Needed 24 times a year, this bracket holds a wheel gearmotor, with a pinion bearing on its other side, to a 14 mm wide rib on the floor of a crawler's box. With x measured from the wheel axle along the rib and y up from the rib's top, the motor's axis lies at x 44.6, y 19.7; the gearhead has a 20 mm spigot 2 mm long and four M3 threads on a 26 mm circle, the bearing's carrier centres in the same bore from the far side and needs the gearhead's face 8 mm behind its own seat, and the rib has M4 threads at x 8 and 71 and 3 mm dowels, 5 mm proud, at x 23 and 64.5. The gears push with 470 N, mostly up or down, 19.5 mm from the gearhead's face, while neighbours leave the rib free from x 2 to 76.3 and a 30 mm motor crosses above with its axis at x 34, y 55.5.

Gear centres depend on this bracket, so it is milled from 6061 and located by dowels, not by its screws. One dowel has a reamed hole and the other a 4.5 mm slot, so the spacing of the two pins cannot jam it.

The plate is 8 mm thick, as gearhead and carrier ask. One through bore of 20 mm centres both, which keeps the pinion's bearing in line with the motor's shaft. The outline is a 19.5 mm radius round that bore, carried straight down to the foot, and it passes the motor above with 2.8 mm to spare.

The foot is 8 mm high and runs from x 3.5 to 76, with a screw at each end clear of the motor. Its narrow base is the weak point. An upward 441 N, 15.5 mm from the plate's middle, tips it over an edge 4 mm from the screws: 441 x 19.5 / 4 = 2.15 kN, of which the screw nearer the motor takes 1.25 kN. A well-tightened M4 holds that.

The part in FreeCAD (millimetres):

```python
"""Low motor mount."""

import math
import FreeCAD as App
import Part
from FreeCAD import Vector

WALL_Z = -3  # the tank's wall, on which the tyres stand; the axle's height is reckoned from it
UP = Vector(0, 1, 0)
OUT = Vector(0, 0, 1)
CLEAR = {3: 3.4, 4: 4.5, 5: 5.5, 6: 6.6}
RIB = 27
TYRE_D = 112
AXLE_Z = WALL_Z + TYRE_D / 2
MODULE = 1
GEAR_TEETH = 56
PINION_TEETH = 34
CENTRES = MODULE * (GEAR_TEETH + PINION_TEETH) / 2
LOW = -8  # where a motor lies, seen from its axle
MOTOR_PILOT = 20
MOTOR_PCD = 26
MOUNT_T, MOUNT_R, MOUNT_FOOT, MOUNT_CORNER = 8, 19.5, 8, 3
MOUNT_SCREWS, MOUNT_DOWELS, MOUNT_ENDS = (8, 71), (23, 64.5), (3.5, 76)  # from the axle toward the middle
DOWEL_D, DOWEL_IN, PIN_FIT = 3, 5, 0.03  # holes for pins are reamed that much under or over
DOWEL_SLOT_L = 4.5  # a mount's second dowel stands in a slot


def along(angle):
    """The direction in the XZ plane at that angle from X."""
    return Vector(math.cos(math.radians(angle)), 0, math.sin(math.radians(angle)))


def ring_of(pcd, count, start=0, at=(0, 0)):
    return [(at[0] + pcd / 2 * math.cos(math.radians(start + 360 * k / count)), at[1] + pcd / 2 * math.sin(math.radians(start + 360 * k / count))) for k in range(count)]


def motor_place(lift):
    """A wheel motor's axis, from its axle toward the middle, and above the floor's ribs."""
    return CENTRES * along(lift).x, AXLE_Z - RIB + CENTRES * along(lift).z


def drill_point(d):
    return d / 2 / math.tan(math.radians(70))


def line(a, b):
    return Part.LineSegment(a, b).toShape()


def arc(a, b, c):
    return Part.Arc(a, b, c).toShape()


def reamed(d, depth, at):
    """A blind reamed hole, with its drill 0.1 smaller and 1 deeper."""
    core = round(d - 0.1, 1)
    profile = [(0, 0), (d / 2, 0), (d / 2, depth), (core / 2, depth), (core / 2, depth + 1), (0, depth + 1 + drill_point(core)), (0, 0)]
    wire = Part.makePolygon([at + Vector(r, h, 0) for r, h in profile])
    return Part.Face(wire).revolve(at, UP, 360)


def dowel_slot(length, width, depth, at):
    r = width / 2
    c = length / 2 - r
    wire = Part.Wire([
        line(at + Vector(-c, 0, -r), at + Vector(c, 0, -r)),
        arc(at + Vector(c, 0, -r), at + Vector(c + r, 0, 0), at + Vector(c, 0, r)),
        line(at + Vector(c, 0, r), at + Vector(-c, 0, r)),
        arc(at + Vector(-c, 0, r), at + Vector(-c - r, 0, 0), at + Vector(-c, 0, -r)),
    ])
    return Part.Face(wire).extrude(UP * depth)


def mount_outline(u, v):
    start, end = MOUNT_ENDS
    left, right = u - MOUNT_R, u + MOUNT_R
    foot, c = MOUNT_FOOT, MOUNT_CORNER
    mid = c * (1 - math.sqrt(0.5))  # from a corner's tangent lines to the middle of its arc
    return Part.Wire([
        line(Vector(start, 0, 0), Vector(end, 0, 0)),
        line(Vector(end, 0, 0), Vector(end, foot, 0)),
        line(Vector(end, foot, 0), Vector(right + c, foot, 0)),
        arc(Vector(right + c, foot, 0), Vector(right + mid, foot + mid, 0), Vector(right, foot + c, 0)),
        line(Vector(right, foot + c, 0), Vector(right, v, 0)),
        arc(Vector(right, v, 0), Vector(u, v + MOUNT_R, 0), Vector(left, v, 0)),
        line(Vector(left, v, 0), Vector(left, foot + c, 0)),
        arc(Vector(left, foot + c, 0), Vector(left - mid, foot + mid, 0), Vector(left - c, foot, 0)),
        line(Vector(left - c, foot, 0), Vector(start, foot, 0)),
        line(Vector(start, foot, 0), Vector(start, 0, 0)),
    ])


def make_low_motor_mount():
    """X runs from the axle toward the robot's middle, Y up from the floor's ribs; the motor bears on Z = 0 or on the face opposite."""
    u, v = motor_place(LOW)
    mount = Part.Face(mount_outline(u, v)).extrude(OUT * MOUNT_T)

    cutters = [Part.makeCylinder(MOTOR_PILOT / 2, MOUNT_T + 2, Vector(u, v, -1), OUT)]
    for x, y in ring_of(MOTOR_PCD, 4, 45, (u, v)):
        cutters.append(Part.makeCylinder(CLEAR[3] / 2, MOUNT_T + 2, Vector(x, y, -1), OUT))
    for x in MOUNT_SCREWS:
        cutters.append(Part.makeCylinder(CLEAR[4] / 2, MOUNT_FOOT + 2, Vector(x, -1, MOUNT_T / 2), UP))
    cutters.append(reamed(DOWEL_D + PIN_FIT, DOWEL_IN + 0.5, Vector(MOUNT_DOWELS[0], 0, MOUNT_T / 2)))
    cutters.append(dowel_slot(DOWEL_SLOT_L, DOWEL_D + PIN_FIT, DOWEL_IN + 0.5, Vector(MOUNT_DOWELS[1], 0, MOUNT_T / 2)))

    for cutter in cutters:
        mount = mount.cut(cutter)
    return mount


result = make_low_motor_mount()
Part.show(result)
```
